A fan wheel sits on a motor shaft by an aluminium hub with a key. The key takes the torque; what is missing is the piece under the end screw that keeps the hub on.

Measured from the hub's outer end face: the shaft, 19 mm in diameter, ends 2 mm below it and has an M6 thread 18 mm deep. The hub's bore is 19 mm, and its keyway, 6 mm wide, reaches 12.3 mm from the axis. The flat end face reaches 22 mm from the axis. The screw is M6 × 20 with a 10 mm head.

The wheel turns at 3,000 rpm in damp air carrying spray mist, and its suction pulls outward with about 40 N. The screw is tightened to roughly 5 kN. One per machine, 30 machines a year.

The screw's own tension is the real load here: 5 kN against 40 N from the fan. The cap has to bridge the 19 mm bore under a 10 mm screw head and spread the force on soft aluminium.

A plain disc does it, 30 mm across and 4 mm thick, with a 6.6 mm hole. Its rim reaches 15 mm from the axis, so it still bears 2.7 mm beyond the keyway. The contact ring is about 380 mm², and 5,000 / 380 = 13 MPa is gentle on the hub. Bent over the bore, the disc sees roughly 2,500 N × 5 mm / 62 mm³ = 200 MPa, close to its yield, so the screw must not be pulled tighter. Because the shaft ends 2 mm lower, the cap presses on the hub alone and really draws it home. The M6 × 20 screw then reaches 14 mm into the shaft and does not touch bottom.

I choose stainless 304, since paint under a screw head would creep and loosen it. The disc is laser-cut and tumbled to take off the burr.

The part in build123d (millimetres):

```python
"""Hub cap."""

from build123d import *

BASE = (Align.CENTER, Align.CENTER, Align.MIN)
CLEAR = {3: 3.4, 4: 4.5, 5: 5.5, 6: 6.6, 8: 9, 10: 11, 12: 13.5}  # clearance holes
HUB_CAP = (30, 4)


def rod(d, start, end, place=Location(), mode=Mode.ADD):
    with Locations(place * Pos(0, 0, min(start, end))):
        Cylinder(d / 2, abs(end - start), align=BASE, mode=mode)


def holes(d, points, start=-50, end=50):
    with Locations([(*p, start) for p in points]):
        Cylinder(d / 2, end - start, align=BASE, mode=Mode.SUBTRACT)


size = HUB_CAP
screw = 6

with BuildPart() as cap:
    rod(size[0], 0, size[1])
    holes(CLEAR[screw], [(0, 0)])

result = cap.part
```
